The outlet of a pool robot's pump leaves through this cap: 18 m³/h, whose jet must press the robot on a wall with at least 12 N. Datum: the ground midway between the axles, rearward and up. The cap sits on a plate at height 223 that rises 8.5° rearward; its rim is 206 mm wide and ends 138 mm back. Four 3.5 mm screws come up at (±72, 52) and (±52, 104). The pump's upright duct, 59.4 mm outside, ends at height 250, 88 mm back; moving parts reach height 215, and fingers must stay clear of them. In front it meets a glossy dome at a seam that passes 17 mm back at height 159 and leans 10.5° rearward. There it must close the back of a finger pocket 100 mm wide with its floor at height 236. The whole may reach height 300. Sun, chlorine, knocks; 20,000 a year.

Next to a glossy dome the cap needs the same polish and must survive knocks, so it is moulded in polycarbonate, 3 mm thick, thinning to 2.6 mm at the grille, and continues the dome's curve.

The grille is 54 mm across, with eight slots of 5.15 mm between 1.6 mm bars, and two ribs cross under the bars. That leaves 71% of the circle, 1,630 mm². The water leaves at 0.005 / 0.00163 = 3.1 m/s and pushes with 15 N. The slots are over 40 mm above the moving parts, where ISO 13857 asks for 10 mm at this width. But without the ribs the bars do not hold that width. The longest then spans 54 mm and is 2.6 mm deep: 5 N sideways bends it by 2 mm, so a fingertip can force a slot open to 9 mm, where the standard asks for 80 mm. A push of 20 N from above puts 75 MPa on it, and polycarbonate yields at about 60 MPa. The ribs are 1.6 mm wide and run from wall to wall of the collar below, 9 mm in front of and behind the grille's middle. They reach 5 to 7 mm below the bars and end 4 mm above the duct. They cut the spans to 17 mm and the stress to 24 MPa, and the same 5 N then opens a slot to no more than 5.3 mm, for which 10 mm is still enough.

A collar under the grille slips 3 mm over the duct's end with about 0.6 mm of play, so the jet does not spill inside the cap. Four bosses run down to the plate for the screws, so no screw shows from above. But each boss is about 2.8 mm thick where it meets the skin, as thick as the skin itself. Joined plainly, the two make a spot 3.5 mm thick, which leaves a sink mark in the gloss. So a groove 1 mm deep and about 1.5 mm wide runs in the skin round each root, and the core pin reaches as deep into the skin. That brings the thickest spot down to 2.9 mm, about the skin's own thickness, and leaves 1.8 mm of skin over the groove. A lip 108 mm wide at the front closes the finger pocket. The mould parts along the rim, and the gate is at the tail, away from the dome.

CAD program (CadQuery, mm):

```python
"""Rear cap."""

import math
import cadquery as cq

WALL = 3
DRAFT = 1.0
FINE_DRAFT = 0.6
LEAST_DRAFT = 0.52
PILOT = 0.78  # cored hole of a thread-forming screw, as a share of its size
MEDIUM = 3.5  # thread-forming screw, A4 stainless
BOSS = {MEDIUM: 7.6}
DECK_Z, CREASE_Z, CREASE_RISE = 159, 223, 8.5
SEAM_Y, SEAM_LEAN, SEAM_GAP = 17, 10.5, 0.4
STATIONS = [0, 14, 28, 41, 54, 67, 82, 98, 113, 127, 140, 153, 166, 180]  # round half a ring, from the nose
CROWN = [  # height over the crease, half width, front, rear, fullness in front and behind
    (0, 103, -136, 138, (2.5, 2.5)),
    (8, 99.5, -130, 134, (2.45, 2.55)),
    (16, 95, -121, 122, (2.4, 2.65)),
    (24, 88, -107, 100, (2.3, 2.8)),
    (30, 78, -91, 71, (2.25, 2.8)),
    (34, 66, -73, 43, (2.2, 2.6)),
    (36.8, 43, -51, 14, (2.1, 2.3)),
    (37.9, 19, -33, -5, (2, 2)),
]
CROWN_TIP = (-19, 38.2)
TIP_FLAT = 0.05  # radius of the tiny flat that closes the crown at its tip, ahead of the seam
S_LINE = [  # the shoulder, which sweeps from the rim at the nose up over each flank; at each station: how far up the skin from the rim, and how proud
    (4, 0.1), (4, 0.1), (4.5, 0.4), (7, 1.1), (12.5, 2.4), (25, 3.6), (34, 3.6), (35, 2.8), (33, 1.3), (28, 0.2), (23, 0), (19, 0), (16, 0), (15, 0),
]
S_ROUND, S_FADE, ROOF_RINGS = 0.5, 35, 12  # half the width of the shoulder's round edge, and how far above it the skin is plain again
GRIP = (50, 13, 236)  # finger pocket at the dome's rear edge: half width, front, floor
CAP_SCREWS = [(72, 52), (52, 104)]
ROOT_GROOVE = (11.3, 1)  # round each boss's root, against sink marks: its outer diameter, and how deep it and the core pin go into the skin
GRILLE_D, GRILLE_BARS = 54, 8
GRILLE_RIBS = (9, 254)  # two ribs under the bars: how far from the grille's middle, and the height of their lower edge
PUMP_Y = 88
DUCT_END = 250


def lean(depth, degrees=DRAFT):
    """How far a drafted face moves over that depth."""
    return abs(depth) * math.tan(math.radians(degrees))


def turned(profile, at):
    """Solid of revolution from corners (radius, height) about the vertical through the point."""
    return cq.Workplane("XZ", origin=at).polyline(profile).close().revolve(360, (0, 0, 0), (0, 1, 0))


def across(corners, half=200.0):
    """A profile in y and z, carried across the robot."""
    return cq.Workplane("YZ").polyline(corners).close().extrude(half, both=True)


def pilot(mouth, screw, depth):
    """The cored hole of a thread-forming screw, with a lead-in."""
    r = round(PILOT * screw, 1) / 2 + 0.02
    return turned([(0, 0), (r + 0.4, 0), (r, 0.5), (r - lean(depth, LEAST_DRAFT), depth), (0, depth)], mouth)


def crease(y):
    """Height of the plane on which the crown stands."""
    return CREASE_Z + y * math.tan(math.radians(CREASE_RISE))


def seam_y(z):
    return SEAM_Y + (z - DECK_Z) * math.tan(math.radians(SEAM_LEAN))


def oval(half, front, rear, fullness):
    """Half an oval in plan, one point at each station, from the nose to the tail."""
    middle, points = (front + rear) / 2, []
    for station in STATIONS:
        c, s = math.cos(math.radians(station)), math.sin(math.radians(station))
        n = fullness[c < 0]
        r = (abs(s) ** n + abs(c) ** n) ** (-1 / n)
        points.append((half * r * s, middle - (rear - front) / 2 * r * c))
    return points


def hoop(half):
    """A smooth closed curve through half a ring of points (x, y, height over the crease) and their twins."""
    ring = [*half, *((-x, y, h) for x, y, h in half[-2:0:-1])]
    points = [cq.Vector(x, y, crease(y) + h) for x, y, h in ring]
    parameters = [*STATIONS, *(360 - a for a in STATIONS[-2::-1])]
    return cq.Wire.assembleEdges([cq.Edge.makeSpline(points, periodic=True, parameters=parameters)])


def crown_rib(plan, up, proud):
    """The crown at one station, from the rim toward the tip: three points up its side, three round the shoulder, and those of the roof."""
    tip = cq.Vector(0, *CROWN_TIP)
    points = [cq.Vector(x, y, row[0]) for (x, y), row in zip(plan, CROWN)]
    inward, level_way = (cq.Vector(-p.x, tip.y - p.y, 0).normalized() for p in (points[0], points[-1]))
    rib = cq.Edge.makeSpline([*points, tip], tangents=[(points[1] - points[0]).normalized(), level_way], scale=False)
    length = rib.Length()

    def at(run):
        way = rib.tangentAt(run / length)
        swell = (run / up) ** 3 if run < up else max(1 - (run - up) / S_FADE, 0) ** 3
        return rib.positionAt(run / length) + (cq.Vector(0, 0, way.dot(inward)) - inward * way.z) * (proud * swell)

    start, end = up - S_ROUND, up + S_ROUND
    roof = [at(end + (length - end) * k / ROOF_RINGS) for k in range(ROOF_RINGS)]
    shoulder = (at(start) + at(up) * 2 + at(end)) * 0.25
    return [p.toTuple() for p in (points[0], at(start / 2), at(start), shoulder, *roof)]


def crown(wall=0.0):
    """The crown above the crease, or the room inside a wall: its side, the shoulder and the roof."""
    (half, front, rear), (tip, high) = CROWN[0][1:4], CROWN_TIP

    def drawn_in(x, y, h):
        return x * (1 - wall / half), y * (1 - 2.4 * wall / (rear - front)), h * (1 - wall / high)

    plans = zip(*(oval(*row[1:]) for row in CROWN))
    ribs = [crown_rib(plan, *shoulder) for plan, shoulder in zip(plans, S_LINE)]
    top = [(x, y, high) for x, y in oval(TIP_FLAT, tip - TIP_FLAT, tip + TIP_FLAT, (2, 2))]
    rings = [hoop([drawn_in(*p) for p in ring]) for ring in (*zip(*ribs), top)]

    # lofted in bands that meet on the shoulder's edges
    skin = [cq.Face.makeFromWires(rings[0]), cq.Face.makeFromWires(rings[-1])]
    for first, last in ((0, 2), (2, 4), (4, len(rings) - 1)):
        band = cq.Solid.makeLoft(rings[first:last + 1])
        skin.extend(f for f in band.Faces() if f.geomType() != "PLANE")
    return cq.Workplane(obj=cq.Solid.makeSolid(cq.Shell.makeShell(skin)).fix())


room, mid_skin, groove_floor = crown(WALL), crown(WALL / 2), crown(WALL - ROOT_GROOVE[1])
over_crease = across([(-300, crease(-300)), (300, crease(300)), (300, 400), (-300, 400)])
over_skin = over_crease.cut(mid_skin)
# all that lies behind the joint between the dome and this cap
behind_seam = across([(seam_y(100) + SEAM_GAP, 100), (seam_y(400) + SEAM_GAP, 400), (400, 400), (400, 100)], 210)


def crown_boss(x, y):
    """A screw boss from the crown's underside down to just below the crease. It is open above, so that its core pin ends on the floor of the root's groove."""
    foot, length, r = (x, y, crease(y) - 1), 45, BOSS[MEDIUM] / 2
    axis = cq.Edge.makeLine(cq.Vector(*foot), cq.Vector(x, y, 300))
    under = max(v.Z for v in axis.intersect(room.val()).Vertices())
    post = cq.Solid.makeCone(r, r + lean(length, LEAST_DRAFT), length, cq.Vector(*foot))
    return cq.Workplane(obj=post).cut(over_skin).cut(pilot(foot, MEDIUM, under - foot[2] + WALL))


screws = [(s * x, y) for x, y in CAP_SCREWS for s in (1, -1)]
cap = crown().cut(room).intersect(behind_seam)

# sunk into the skin before the bosses are set through them, these leave a groove round each root
for x, y in screws:
    r = ROOT_GROOVE[0] / 2
    groove = cq.Solid.makeCone(r, r - lean(30), 30, cq.Vector(x, y, crease(y) + 8))
    cap = cap.cut(cq.Workplane(obj=groove).intersect(groove_floor))

# the lip closes the finger pocket behind
low, high, face = GRIP[2] - WALL, 270, seam_y(GRIP[2] + 18) + SEAM_GAP
half_low = GRIP[0] + 4
half_high = half_low + lean(high - low, FINE_DRAFT)
lip = across([(face - 0.4, low), (face + 2.2, low), (face + 2.7, high), (face + 0.2, high)]).intersect(
    cq.Workplane("XZ")
    .polyline([(-half_low, low), (half_low, low), (half_high, high), (-half_high, high)])
    .close()
    .extrude(100, both=True)
)
cap = cap.union(lip.intersect(mid_skin).intersect(behind_seam))

collar = turned(
    [(GRILLE_D / 2 + WALL + more, z) for more, z in ((0.3, DUCT_END - 3), (1.6, DUCT_END - 3), (1.9, 270), (0, 270))],
    (0, PUMP_Y, 0),
)
cap = cap.union(collar.intersect(mid_skin))

for x, y in screws:
    cap = cap.union(crown_boss(x, y))

pitch = GRILLE_D / GRILLE_BARS
mouth = cq.Workplane("XY", origin=(0, PUMP_Y, 240)).circle(GRILLE_D / 2).extrude(40)
slots = (
    cq.Workplane("XY", origin=(0, PUMP_Y, 240))
    .rarray(pitch, 1, GRILLE_BARS, 1)
    .rect(pitch - 1.6, GRILLE_D + 10)
    .extrude(40)
    .intersect(mouth)
)
cap = cap.cut(slots)

# the ribs under the bars come after the slots, and end in the collar's wall
foot = GRILLE_RIBS[1]
wide = 0.75 + lean(270 - foot, LEAST_DRAFT)
for y in (PUMP_Y - GRILLE_RIBS[0], PUMP_Y + GRILLE_RIBS[0]):
    rib = across([(y - 0.75, foot), (y + 0.75, foot), (y + wide, 270), (y - wide, 270)], GRILLE_D / 2 + 2.5)
    cap = cap.union(rib.intersect(mid_skin))

result = cap
```
